- Closes the belt side of a robot's shoulder against coolant mist and fingers. Comes off for belt service.
- Datum: shoulder axis; x rearward, z up, y outward.
- Sits on a machined land at y 84, over a foam gasket that should be 1 mm thick when closed.
- Land outline: radius 66 about the axis, then two arcs down to x −13.5 and x 113. The turntable lies 142 below the axis.
- Seven M4 threads at (x, z): (−30.5, 52), (44, 41), (−58.5, −16), (93, −44.5), (−23.5, −74.5), (−6, −133), (106, −133).
- Inside, a 14 mm motor shaft at (68, −105) turns at 3000 r/min and ends at y 90.
- The upper arm swings past, so nothing may stand outside the land's outline.
- Visible face, painted. 150 a year.

A domed shell with seven fixings would need a mould, which 150 a year hardly repay, so it is sintered in PA12, then filled and painted.

The joint face lies at y 85. From there the dome draws in from radius 66 to 42 and ends at y 106, so it stays inside the land's outline. The wall is 3 mm at the top, so its inside reaches y 103, and over the end of the motor shaft it still leaves about 11 mm. On the flanks just above the turntable the wall thins to a little under 2 mm.

Nylon would creep under the screws and crush the gasket unevenly. Each hole is therefore 6.2 mm, for a brass sleeve that stands on the casting and sets the 1 mm gap. The sleeve's 5 mm bore on an M4 screw leaves 1 mm between any two screws. Sintering strays by about 0.3 %, or 0.7 mm over the longest span of 230.

The heads lie in grooves 8.5 wide that run out to the edge, so a straight key reaches them. The two lowest open both ways at the corners.

CAD program (build123d, mm):

```python
"""Shoulder drive cover. The origin lies on the turntable's axis, at the underside of the robot's base; the shoulder axis, J2, runs along y at x -50, z 342."""

import math
from functools import cache
from build123d import *

J2_X, J2_Z = -50, 342
BROAD_WALL = 3
SQUEEZED = 1
SLEEVE = {3: (4, 5, 6.5, 0.5), 4: (5, 6.2, 8, 0.8)}  # bore, shank, flange and its thickness: sleeves in the covers take the screws' force and set the gaskets' gap
GROOVE = {3: 7, 4: 8.5}
TABLE_Z = (186.7, 201.5)
CHEEK_R = 66
CHEEK_LAND = 84
CHEEK_REAR, CHEEK_FRONT = (39, 63), (221, -63.5)  # angle at which each edge leaves the round, and x at its foot
SHOULDER_SCREWS = [(-80.5, 394), (-6, 383), (-108.5, 326), (43, 297.5), (-73.5, 267.5), (-56, 209), (56, 209)]
SHOULDER_SEAT = 88.5
SHOULDER_DOME = [(CHEEK_LAND + SQUEEZED, CHEEK_R, *CHEEK_REAR, *CHEEK_FRONT), (89.5, 65.3, 38.5, 56, 221, -56.5), (94.5, 63.2, 37.5, 47, 220, -47.5),
                 (99.5, 59, 36, 35.5, 219, -36), (103.5, 52, 34, 21, 217.5, -22), (106, 42, 31, 5, 215, -6)]


def polar(r, degrees, about=(0, 0)):
    return about[0] + r * math.cos(math.radians(degrees)), about[1] + r * math.sin(math.radians(degrees))


def side(y):
    """The sketch plane at y, on which x and z keep their sense."""
    return Plane.XZ.offset(-y)


def facing(at, way):
    """A place at a point, with its z along a main direction."""
    return Plane(at, x_dir=(0, 1, 0) if way[0] else (1, 0, 0), z_dir=way).location


def on_side(y, points):
    """Places at (x, z) that look outward from a face at y."""
    return [facing((x, y, z), (0, math.copysign(1, y), 0)) for x, z in points]


def arc(a, b, c):
    return Edge.make_three_point_arc(a, b, c)


def rod(d, a, b):
    a, b = Vector(a), Vector(b)
    return Solid.make_cylinder(d / 2, (b - a).length, Plane(a, z_dir=b - a))


def cheek_outline(r, rear_angle, rear_x, front_angle, front_x, bottom):
    """A shoulder cheek: the round about J2, and two arcs that run from it down to the turntable."""
    rear, front = polar(r, rear_angle, (J2_X, J2_Z)), polar(r, front_angle, (J2_X, J2_Z))
    return Wire([arc(rear, (J2_X, J2_Z + r), front),
                 Edge.make_tangent_arc(front, polar(1, front_angle + 90), (front_x, bottom)),
                 Edge.make_line((front_x, bottom), (rear_x, bottom)),
                 Edge.make_tangent_arc(rear, polar(1, rear_angle - 90), (rear_x, bottom))])


def cheek(inset=0, bottom=TABLE_Z[1] - 7):
    return cheek_outline(CHEEK_R - inset, CHEEK_REAR[0], CHEEK_REAR[1] - inset, CHEEK_FRONT[0], CHEEK_FRONT[1] + inset, bottom)


def shoulder_dome(inset):
    rows = [(y - inset * k / 5, r - inset * (1 - k / 8), ra, rx - inset * (1 - k / 5), fa, fx + inset * (1 - k / 5)) for k, (y, r, ra, rx, fa, fx) in enumerate(SHOULDER_DOME)]
    return Solid.make_loft([side(y) * cheek_outline(*row, TABLE_Z[1] - 0.7 + inset) for y, *row in rows])


def to_edge(outline, point):
    """The direction from a point to the nearest edge."""
    edge = outline.closest_points(Vertex(*point, 0))[0]
    return math.degrees(math.atan2(edge.Y - point[1], edge.X - point[0]))


def side_spots(land, outline, points):
    """Places of screws on a cover's joint face, each with its x toward the nearest edge."""
    return [place * Rot(0, 0, -to_edge(outline, point)) for place, point in zip(on_side(land + SQUEEZED, points), points)]


def groove(d, z, corner):
    """The groove in which a screw's head lies, open toward the edge, or both ways at a corner."""
    with BuildPart() as slot:
        with BuildSketch(Plane.XY.offset(z)):
            if corner:
                with Locations((20 * math.sqrt(2), 0)):
                    RectangleRounded(40 + d, 40 + d, d / 2, rotation=45)
            else:
                SlotCenterPoint((10, 0), (0, 0), d)
        extrude(amount=70)
    return slot.part


def shell(body, wall, spots, seat, m, head, corners=()):
    with BuildPart() as hollow:
        add(body(wall))
        add([spot * groove(head + 4, -1, k in corners) for k, spot in enumerate(spots)], mode=Mode.SUBTRACT)
    with BuildPart() as cover:
        add(body(0))
        add(hollow.part, mode=Mode.SUBTRACT)
        add([spot * groove(head, seat - SLEEVE[m][3], k in corners) for k, spot in enumerate(spots)], mode=Mode.SUBTRACT)
        add([spot * rod(SLEEVE[m][1], (0, 0, -1), (0, 0, seat + 1)) for spot in spots], mode=Mode.SUBTRACT)
    return cover.part


@cache
def make_shoulder_drive_cover():
    # The two lowest screws lie in notches at the corners
    spots = side_spots(CHEEK_LAND, cheek(), SHOULDER_SCREWS[:-2])
    corners = [place * Rot(0, 0, way) for place, way in zip(on_side(CHEEK_LAND + SQUEEZED, SHOULDER_SCREWS[-2:]), (135, 45))]
    return shell(shoulder_dome, BROAD_WALL, spots + corners, SHOULDER_SEAT - CHEEK_LAND - SQUEEZED, 4, GROOVE[4], (len(spots), len(spots) + 1))


result = make_shoulder_drive_cover()
```
